An operator in gloves locks each arm of a folding drone with this lever. It turns on two 4 mm pins that stand out of a pair of lugs, 21 mm over their outer faces, with a thin wave washer outside each lug that needs 0.6 mm.

From that pivot, a 5 mm cross pin, 32 mm long, sits 8 mm along the lever and pulls on an 8 mm thick hook between the lugs. The pull is 670 N when locked and up to 1.0 kN in flight. Shut, the lever lies down against a 50 mm tube whose axis runs 43 mm below the pivot, about 5° past parallel. There a spring keeper snaps over its edges, 50 to 60 mm from the pivot, with wings 33.4 mm apart. It swings 170° to open. It should close with under 50 N of hand force and survive a 200 N yank. Outdoor use with chemicals; 800 a year.

Hand force sets the length. At worst the hook's 670 N acts on the full 8 mm, 5.4 N m, so a grip 128 mm out needs 42 N. The lever reaches 136 mm from the pivot and is 141.5 mm long overall.

At the pivot it splits into two cheeks, 5.4 mm thick and 22.2 mm apart, which straddle lugs, washers and hook. In flight each cheek takes 500 N on its 4 mm pin, 23 MPa of bearing pressure. The lever stays 33 mm wide until 62 mm from the pivot, for the keeper; then the stem tapers to 15 mm and ends in a T grip 49 mm wide for gloved fingers.

The 200 N yank bends the cheeks at the cross pin's hole: 200 N × 0.12 m = 24 N m gives 122 MPa, half the yield of 6061-T6. That settles the 11 mm thickness.

All of it lies in flat bar, so it is milled, in three clampings: the cheeks' rounded ends and the reamed pin holes on edge, then the outline from one face. The stem has a shallow groove on both faces, and the second groove takes the third clamping. Black anodised.

The part in FreeCAD (millimetres):

```python
"""Lock lever. Two cheeks for the cam pin, a tapering stem and a T grip."""

import math
import FreeCAD as App
import Part
from FreeCAD import Vector

Z = Vector(0, 0, 1)
SIDES = (1, -1)  # the lever's two broad faces
LEAD_IN = 0.3
LEVER_THROW = 8
LEVER_T, LEVER_H, LEVER_L, LEVER_GRIP = 11, 33, 136, 49
LEVER_PIN = 4
CAM_PIN = 5
DOWEL_GRIP = 0.03
LUG_Z, LEVER_SPRING_GAP = (4.5, 10.5), 0.6


def outline(points):
    """A face through (x, z) corners; a third number rounds that corner."""
    corners = [Vector(p[0], 0, p[1]) for p in points]
    edges, last, first = [], None, None
    for k, p in enumerate(points):
        here, before, after = corners[k], corners[k - 1], corners[(k + 1) % len(points)]
        start = end = here
        if len(p) > 2 and p[2]:
            a, b = (before - here).normalize(), (after - here).normalize()
            half = math.acos(a.dot(b)) / 2
            start, end = here + a * (p[2] / math.tan(half)), here + b * (p[2] / math.tan(half))
            middle = here + (a + b).normalize() * (p[2] * (1 / math.sin(half) - 1))
        if last is not None and (start - last).Length > 1e-6:
            edges.append(Part.LineSegment(last, start).toShape())
        if start is not end:
            edges.append(Part.Arc(start, middle, end).toShape())
        first, last = start if first is None else first, end
    if (first - last).Length > 1e-6:
        edges.append(Part.LineSegment(last, first).toShape())
    return Part.Face(Part.Wire(edges))


def slot(x1, x2, width):
    """A face with round ends from x1 to x2, along the X axis."""
    r = width / 2
    a, b = Vector(x1 + r, 0, -r), Vector(x2 - r, 0, -r)
    c, d = Vector(x2 - r, 0, r), Vector(x1 + r, 0, r)
    return Part.Face(Part.Wire([
        Part.LineSegment(a, b).toShape(),
        Part.Arc(b, Vector(x2, 0, 0), c).toShape(),
        Part.LineSegment(c, d).toShape(),
        Part.Arc(d, Vector(x1, 0, 0), a).toShape(),
    ]))


def drill(part, bores):
    """Cuts the reamed holes, each with its lead-in, into the part."""
    for at, along, d, depth in bores:
        part = part.cut(Part.makeCylinder(d / 2, depth, at, along))
        part = part.cut(Part.makeCone(d / 2 + LEAD_IN, d / 2, LEAD_IN, at, along))
    return part


# at, along, d, depth
LEVER_BORES = [
    (Vector(0, 0, LEVER_H / 2), -Z, LEVER_PIN + 0.05, LEVER_H),
    (Vector(LEVER_THROW, 0, LEVER_H / 2), -Z, CAM_PIN - DOWEL_GRIP, LEVER_H),
]
LEVER_GROOVE = (2, (96, 131), 6.5)  # depth, from and to, width

h, window = LEVER_H / 2, LUG_Z[1] + LEVER_SPRING_GAP
half = [(-LEVER_T / 2, window), (-LEVER_T / 2, h), (62, h, 30), (104, 7.5, 20), (LEVER_L - 18, 7.5, 4.5), (LEVER_L - 16, LEVER_GRIP / 2, 4), (LEVER_L, LEVER_GRIP / 2, 4)]
profile = outline([(27, window, 4.5), *half, *((p[0], -p[1], *p[2:]) for p in reversed(half)), (27, -window, 4.5)])
lever = profile.translated(Vector(0, -LEVER_T / 2, 0)).extrude(Vector(0, LEVER_T, 0))

# the upright edges at the ends of the cheeks
cheek_edges = [
    e for e in lever.Edges
    if abs(e.CenterOfMass.x + LEVER_T / 2) < 1e-4 and abs(abs(e.CenterOfMass.y) - LEVER_T / 2) < 1e-4
]
lever = lever.makeFillet(5, cheek_edges)

groove = slot(*LEVER_GROOVE[1], LEVER_GROOVE[2])
for s in SIDES:
    floor = groove.translated(Vector(0, s * (LEVER_T / 2 - LEVER_GROOVE[0]), 0))
    lever = lever.cut(floor.extrude(Vector(0, s * 2 * LEVER_GROOVE[0], 0)))
lever = drill(lever, LEVER_BORES)

result = lever
Part.show(result)
```
